Cables cross a robot joint through its hollow rotor, which spins at up to 2,400 rpm, and this tube keeps them off it. It turns slowly with the output hub, whose 5.5 mm web has a Ø15 seat. Measured back from the web's inner face, the rotor's bore is at least 21 mm as far as a ball bearing of 15 x 21 x 4, which lies from 85.5 to 89.5. Behind the bearing, an encoder carrier with a Ø15 bore slides on as far as 120.6, and its M3 set screw presses at 118.1. A power plug with a signal lead beside it needs a clear way of 11.7 mm. Three joints a robot use it, so 300 a year.

The plug asks for 11.7 inside, and the bearing allows 15 outside. I choose a bore of 13.2, which leaves a wall of 0.9 under the bearing and the encoder carrier. That is thin, but the tube carries only cables and the encoder.

Between the two seats the tube can be thicker, so it stays at Ø17.2 for 85.3 mm. It clears the rotor's 21 mm bore by 1.9 all round. The stock is 3/8 inch pipe in 6061, whose bore is only 12.5. It is opened to 13.2 right through, and a journal of Ø14.97 is turned at each end.

The front journal is 5.5 long and is bonded in the hub's web, with the step as its stop. The rear one is 35.3 long and runs through the bearing into the encoder carrier. Its step ends 0.2 short of the bearing, so it doesn't press on it.

A Ø2 hole at 118.1 catches the set screw's point, so the carrier returns to the same angle after service. It is deburred, since cables are drawn past it. The cables also bend and twist over the bore's two mouths, where square edges would chafe them, so each mouth has a 0.3 chamfer, polished smooth. Beside the outer chamfer this leaves 0.285 of the end face flat, so no sharp rim forms.

The model, in CadQuery:

```python
"""Large cable tube, along z. The inner face of the hub's web lies at z = 68, and the tube runs back from there to z = -52.6."""

import cadquery as cq

STACK_TOP = 11
HUB_WEB = 5.5
CABLE_TUBE, TUBE_BORE, TUBE_SEAT, TUBE_BEARING = 17.2, 13.2, 15, 18.5  # 3/8 inch pipe, bored out; an XT30 plug with the signal lead beside it needs a bore of 11.7
BOARD_T = 1.6
BOARD_LIFT = 6
MAGNET_T = 3
READ_GAP = 1.5
ENCODER_COLLAR = 5
ENCODER_NOSE = 2 * READ_GAP + BOARD_T
ENCODER_HUB_L = ENCODER_NOSE + MAGNET_T + ENCODER_COLLAR

face, stack, coil, brake_t = 68, 18, 5, 14
shoulder = STACK_TOP - stack
bearing = shoulder - coil - 1
can_end = bearing - 8.5
brake_end = can_end - brake_t
board = brake_end - BOARD_LIFT
rotor_end = board + READ_GAP
tube_end = rotor_end - ENCODER_HUB_L

BEARINGS = {6702: (15, 17.6, 21, 4)}  # bore, race, outside, width

# One end is glued in the hub, up to its shoulder; the other runs in a bearing in the rotor shaft.
journal = TUBE_SEAT - 0.03
low = rotor_end + TUBE_BEARING + BEARINGS[6702][3] + 0.2
high = face + HUB_WEB

tube = (
    cq.Workplane("XY", origin=(0, 0, tube_end))
    .circle(journal / 2)
    .extrude(high - tube_end)
    .union(cq.Workplane("XY", origin=(0, 0, low)).circle(CABLE_TUBE / 2).extrude(face - low))
    .cut(cq.Workplane("XY", origin=(0, 0, tube_end)).circle(TUBE_BORE / 2).extrude(high - tube_end))
)
tube = tube.edges(cq.selectors.RadiusNthSelector(-1)).chamfer(0.2)
tube = tube.faces("<Z or >Z").edges().chamfer(0.3)  # the bore's mouths are polished smooth for the cables

# the seat of the encoder hub's set screw, right through the tube's wall
screw_seat = (
    cq.Workplane("YZ", origin=(0, 0, tube_end + ENCODER_COLLAR / 2))
    .circle(2 / 2)
    .extrude(TUBE_SEAT)
)

result = tube.cut(screw_seat)
```
